This lid closes a round motor case and is also where balancing weights are fixed. Depths count outward from the case's end face, which lies 176 mm from the tilt axis.

The case has a 186 mm bore and eight M3 threads at radius 96. Inside the lid goes a permanent steel weight, 156 mm in diameter and 26 thick; cables allow it to reach 9 mm into the case, no more. It has three M5 and, midway between them, three M10 threads, all at radius 55. Outside, users stack steel plates of 170 mm diameter, up to 25 kg, on studs that screw into those M10 threads. Tilting at 400 deg/s, all this pulls outward with about 640 N. We make 30 a year, for indoor use.

The studs pull on the steel weight inside, so the lid's end is squeezed between steel and steel and needs no threads of its own. That allows 6061, turned from billet and anodised black.

The end is 6 mm thick with its inner face at depth 17, so the 26 mm weight reaches exactly the permitted 9 mm into the case. The cap is 170 mm across, matching the plates, with a 160 mm bore that clears the weight by 2 mm all round.

A 200 × 8 mm flange takes the eight M3 screws, with their heads sunk 3.5 mm. Shared equally, 640 N is 80 N a screw, or 16 MPa; when tilted, the plates' overhang raises the worst screw to about 115 N, or 23 MPa. The 3 mm spigot has 0.2 mm of play, since nothing in the lid needs exact centring. Three countersunk M5 holes and three 11 mm stud holes alternate at radius 55.

The model, in FreeCAD:

```python
"""Spin lid. z points outward, and the case's end face lies at z = 218."""

import math
import FreeCAD as App
import Part
from FreeCAD import Vector

CLEARANCE = {3: 3.4, 4: 4.5, 5: 5.5, 6: 6.6, 8: 9.0, 10: 11.0}
COUNTERBORE = {3: 6.5, 4: 8.0, 5: 9.5, 6: 11.0, 8: 14.5, 10: 18.0}
SINK = 2.24  # head of an ISO 10642 screw, in diameters


def polar(radius, angle):
    return radius * math.cos(math.radians(angle)), radius * math.sin(math.radians(angle))


def circle(radius, count, start=0):
    return [polar(radius, start + k * 360 / count) for k in range(count)]


LEAD_IN = 0.5
LID_PLAY = 0.2  # comes off a spigot that locates nothing
CASE_TO = 218
CASE_BORE = 186
CASE_LID_D, CASE_LID_T, CASE_CAP_D, CASE_END, CASE_CAP_BORE, CASE_CAP_T, CASE_LID_SPIGOT = 200, 8, 170, 241, 160, 6, 3
WEIGHT_SCREW_R = 55
CASE_LID_SCREWS = circle(96, 8, 22.5)
WEIGHT_SCREWS = circle(WEIGHT_SCREW_R, 3)
COUNTERWEIGHT_HOLES = circle(WEIGHT_SCREW_R, 3, 60)  # clearance for the M10 studs, right through the lid; their threads are in the weight


def turned(*points):
    """A round piece from the corners (radius, z) of its half section."""
    spots = [Vector(r, 0, z) for r, z in points]
    half = Part.Face(Part.makePolygon(spots + spots[:1]))
    return half.revolve(Vector(0, 0, 0), Vector(0, 0, 1), 360)


def bore(places, *wall):
    """Tools for a stepped hole at each place. wall: (diameter, z), from the top down."""
    tool = turned((0, wall[0][1]), *[(d / 2, z) for d, z in wall], (0, wall[-1][1]))
    return [tool.translated(Vector(x, y, 0)) for x, y in places]


tip, spigot, floor = CASE_TO - CASE_LID_SPIGOT, CASE_BORE - LID_PLAY, CASE_END - CASE_CAP_T
top = CASE_TO + CASE_LID_T
cap_edge = 1

# Outside corners get a lead-in
lid = turned(
    (CASE_CAP_BORE / 2, tip + LEAD_IN),
    (CASE_CAP_BORE / 2 + LEAD_IN, tip),
    (spigot / 2 - LEAD_IN, tip),
    (spigot / 2, tip + LEAD_IN),
    (spigot / 2, CASE_TO),
    (CASE_LID_D / 2 - LEAD_IN, CASE_TO),
    (CASE_LID_D / 2, CASE_TO + LEAD_IN),
    (CASE_LID_D / 2, top - LEAD_IN),
    (CASE_LID_D / 2 - LEAD_IN, top),
    (CASE_CAP_D / 2, top),
    (CASE_CAP_D / 2, CASE_END - cap_edge),
    (CASE_CAP_D / 2 - cap_edge, CASE_END),
    (0, CASE_END),
    (0, floor),
    (CASE_CAP_BORE / 2, floor),
)

# M3 cap screws, with counterbores
seat = CASE_TO + 4.5
holes = bore(CASE_LID_SCREWS, (COUNTERBORE[3], seat + 3.5), (COUNTERBORE[3], seat), (CLEARANCE[3], seat), (CLEARANCE[3], CASE_TO))

# M5 flush screws, with countersinks
head = SINK * 5
holes += bore(WEIGHT_SCREWS, (head, CASE_END), (CLEARANCE[5], CASE_END - (head - CLEARANCE[5]) / 2), (CLEARANCE[5], floor))

holes += bore(COUNTERWEIGHT_HOLES, (CLEARANCE[10], CASE_END), (CLEARANCE[10], floor))

result = lid.cut(holes)
Part.show(result)
```
